A router's gantry runs on a profile rail along each side of a welded bed, driven by a rack just below the rail. This part joins both to the bed and makes them straight.

With x = 0 on the bed beam's flat steel side and z = 0 at the rail's underside:
- Rail: 23 mm wide, axis at x = 32, M6 screws every 60 mm.
- Rack: back face at x = 45, top edge at z = -3, M6 screws every 120 mm at z = -13.
- Each side needs 5,400 mm of it in five equal lengths, which makes 400 a year. Our mill travels 1,300 mm.
- The gantry loads the rail with 3,000 N a side through two blocks, each 84 mm long. The rack pulls lengthwise with up to 2,250 N.
- Rail and rack must each have an edge to be pushed against.

Straightness comes from machining after all welding is done, so the part starts as raw bar. S235 flat, 50 x 25, is sawn to 1,080 mm: that fits the mill and holds whole numbers of both screw pitches. It is welded to the beam, the frame is stress-relieved, and then it is milled in place.

One cut lowers the top by 3 mm from x = 20.5 outward. The step left behind is the rail's locating edge. A second cut takes 5 mm off the outer face below z = -3, and leaves a ledge that sets the rack's height.

Under the rail 22 mm of steel remains. One block's 1,500 N acts 32 mm from the beam. Over the block's 84 mm length that makes about 7 MPa.

Rail screws go into threads right through the bar. Rack threads are 14 mm deep from the side, and their core holes would run into the rail's. The rack row is therefore shifted by 30 mm, so each hole falls midway between two rail screws.

The model, in CadQuery:

```python
"""Y rail seat."""

import cadquery as cq

PITCH = {3: 0.5, 4: 0.7, 5: 0.8, 6: 1.0, 8: 1.25, 10: 1.5, 12: 1.75, 20: 2.5}
BED_HALF = 1580
GUIDE_25_WIDTH = 23
RAIL_PITCH = 60
RAIL_X = 1612
RAIL_Z = 635
SEAT_BAR, RAIL_SHOULDER, RACK_SHOULDER, RACK_LEDGE = (50, 25), 3, 5, 3
SEAT_W, SEAT_T = SEAT_BAR[0] - RACK_SHOULDER, SEAT_BAR[1] - RAIL_SHOULDER
SEAT_L = 1080
RACK_BACK = 10
RACK_PITCH = 120
RACK_Z = RAIL_Z - RACK_LEDGE - RACK_BACK


def row(length, pitch):
    """Evenly spaced places about the middle of a length, half a pitch from each end."""
    return [(k + 0.5) * pitch - length / 2 for k in range(round(length / pitch))]


def tap(body, plane, points, m, depth):
    """A blind thread; its core hole runs three pitches deeper."""
    core = round(m - PITCH[m] + 0.01, 1)
    body = body.copyWorkplane(plane).pushPoints(points).hole(core, depth + 3 * PITCH[m])
    return body.copyWorkplane(plane).pushPoints(points).hole(m, depth)


RAIL_CORNER = RAIL_X - BED_HALF - GUIDE_25_WIDTH / 2
length = SEAT_L

seat = (
    cq.Workplane("XZ")
    .polyline([
        (0, -SEAT_T),
        (SEAT_W, -SEAT_T),
        (SEAT_W, -RACK_LEDGE),
        (SEAT_BAR[0], -RACK_LEDGE),
        (SEAT_BAR[0], 0),
        (RAIL_CORNER, 0),
        (RAIL_CORNER, RAIL_SHOULDER),
        (0, RAIL_SHOULDER),
    ])
    .close()
    .extrude(length / 2, both=True)
)

seat = (
    seat.copyWorkplane(cq.Workplane("XY"))
    .pushPoints([(RAIL_X - BED_HALF, y) for y in row(length, RAIL_PITCH)])
    .hole(6, SEAT_T)
)

rack_face = cq.Workplane("YZ", origin=(SEAT_W, 0, 0))
result = tap(seat, rack_face, [(y, RACK_Z - RAIL_Z) for y in row(length, RACK_PITCH)], 6, 14)
```
